This is the rear half of a chest case that carries a camera's electronics and the suit's emergency stop. Measure from the case's middle, toward the wearer's left, up, and forward from the vest. M4 screws come through the vest at (±54, ±52). A lid of 208 × 148 mm with 26 mm corners meets the base 16 mm forward; midway up the left side it leaves a gap 34.6 mm wide, up to 29.3 mm forward. The stop switch needs a 16 mm hole there, 15 mm forward, and may be slapped with 100 N. Inside go a computer with holes 58 × 23 mm apart round (0, −20), an audio board with holes 36 mm apart round (−6, 24), and a 28 mm speaker at (−82, 0). A 2.2 mm lead with a plug under 12 mm enters from behind at (34, 58), and a 4.5 mm lead from the left at height −36. The computer gives off 3 W. Dusty buildings; 20 a year.

A shallow tray with many small posts, made 20 times a year, is a natural print: PA12 powder, then paint. The walls are 2 mm, and the back edge is rounded by 5 mm where it lies against the chest.

The stop switch belongs to the base, so the lid opens without pulling its wires. Its hole reaches 23 mm forward, past the 16 mm rim, so the left wall rises there as a tongue, 34 mm wide and 29 mm high. A 100 N slap bends this wall about the floor; over some 60 mm of it that is 100 × 13 / 40 = 33 MPa, to be tested.

Four 10 mm pillars hold threaded inserts for the vest screws. Posts lift both boards 6 mm off the floor. A shallow ring locates the speaker over seven 3 mm holes.

The thin lead's plug passes a 12 mm hole, and the lead then slides into a narrow slot beside it. The other lead drops into a notch that is open to the rim. Six slots underneath let air in.

The model, in CadQuery:

```python
"""Chest base."""

import cadquery as cq

PILOT = {2.2: 1.7, 2.9: 2.3}  # for thread-forming screws in PA12
INSERT_D, INSERT_L = 5, 4
STOP_BUTTON_D = 16
THIN_LEAD_D = 5
CHEST = (208, 148)
CHEST_R = 26
CHEST_SEAM = 16
CHEST_WALL = 2
STOP_BUTTON_AT, STOP_TONGUE = (0, 15), (34, 29)  # in the left wall, where either hand finds it
CHEST_INSERTS = [(x, y) for x in (-54, 54) for y in (-52, 52)]
DISPLAY_LEAD_AT, BACK_LEAD_AT, PLUG_HOLE_D = (34, 58), (-36, 9), 12  # a keyhole in the floor, and a notch in the left wall
COMPUTER_AT = (0, -20)
COMPUTER_HOLES = (29, 11.5)
COMPUTER_POST = 6
SPEAKER, SPEAKER_AT = (28, 5), (-82, 0)
AUDIO_AT = (-6, 24)
AUDIO_HOLES = 18


def pegs(places, d, start, end):
    return cq.Workplane("XY", origin=(0, 0, start)).pushPoints(places).circle(d / 2).extrude(end - start)


def corners_of(centre, half):
    return [(centre[0] + a * half[0], centre[1] + b * half[1]) for a in (-1, 1) for b in (-1, 1)]


COMPUTER_SCREWS = corners_of(COMPUTER_AT, COMPUTER_HOLES)
AUDIO_SCREWS = [(AUDIO_AT[0] + way * AUDIO_HOLES, AUDIO_AT[1]) for way in (-1, 1)]


def body(inset):
    return (
        cq.Workplane("XY", origin=(0, 0, inset))
        .rect(CHEST[0] - 2 * inset, CHEST[1] - 2 * inset)
        .extrude(CHEST_SEAM - inset)
        .edges("|Z")
        .fillet(CHEST_R - inset)
        .faces("<Z")
        .edges()
        .fillet(5 - inset)
    )


stop_tongue = cq.Workplane(
    "XY", origin=((CHEST[0] - CHEST_WALL) / 2, STOP_BUTTON_AT[0], CHEST_SEAM - 1)
).box(CHEST_WALL, STOP_TONGUE[0], STOP_TONGUE[1] - CHEST_SEAM + 1, centered=(True, True, False))

base = body(0).union(stop_tongue).cut(body(CHEST_WALL))

# posts and the speaker's ring
base = (
    base.union(pegs(CHEST_INSERTS, 10, 1, INSERT_L + 3))
    .union(pegs(COMPUTER_SCREWS + AUDIO_SCREWS, 6, 1, CHEST_WALL + COMPUTER_POST))
    .union(pegs([SPEAKER_AT], SPEAKER[0] + 4, 1, CHEST_WALL + 2))
)

# speaker seat and its sound holes
sound_holes = (
    cq.Workplane("XY", origin=(*SPEAKER_AT, -1))
    .polarArray(7, 0, 360, 6)
    .circle(1.5)
    .extrude(CHEST_SEAM)
)
base = (
    base.cut(pegs([SPEAKER_AT], SPEAKER[0] + 0.4, CHEST_WALL, CHEST_WALL + 5))
    .cut(pegs([SPEAKER_AT], 3, -1, CHEST_SEAM))
    .cut(sound_holes)
)

# inserts and screws
base = base.cut(pegs(CHEST_INSERTS, INSERT_D, -1, CHEST_SEAM)).cut(
    pegs(COMPUTER_SCREWS + AUDIO_SCREWS, PILOT[2.2], -1, CHEST_SEAM)
)

# stop button
base = base.cut(
    cq.Workplane("YZ", origin=(CHEST[0] / 2, *STOP_BUTTON_AT))
    .circle((STOP_BUTTON_D + 0.2) / 2)
    .extrude(CHEST_WALL + 0.5, both=True)
)

# keyhole for the display lead
keyhole_slot = (
    cq.Workplane("XY", origin=(DISPLAY_LEAD_AT[0] + 1.3 - PLUG_HOLE_D / 2, DISPLAY_LEAD_AT[1], 0))
    .rect(PLUG_HOLE_D, 2.6)
    .extrude(CHEST_WALL)
    .edges("|Z")
    .fillet(1.3 - 0.1)  # leaves a 0.2 flat at the end
)
base = base.cut(
    pegs([(DISPLAY_LEAD_AT[0] - PLUG_HOLE_D, DISPLAY_LEAD_AT[1])], PLUG_HOLE_D, -1, CHEST_SEAM)
).cut(keyhole_slot)

# notch for the back lead
back_notch = (
    cq.Workplane(
        "YZ",
        origin=(CHEST[0] / 2 - 4, BACK_LEAD_AT[0], BACK_LEAD_AT[1] + (CHEST_SEAM - THIN_LEAD_D) / 2),
    )
    .rect(THIN_LEAD_D, CHEST_SEAM)
    .extrude(5)
    .edges("|X")
    .fillet(THIN_LEAD_D / 2 - 0.1)  # leaves a 0.2 flat at the bottom
)
base = base.cut(back_notch)

# vents, underneath
vents = (
    cq.Workplane("XZ", origin=(0, -CHEST[1] / 2, 7))
    .rarray(16, 1, 6, 1)
    .slot2D(12, 3)
    .extrude(-CHEST_WALL - 1)
)
base = base.cut(vents)

result = base
```
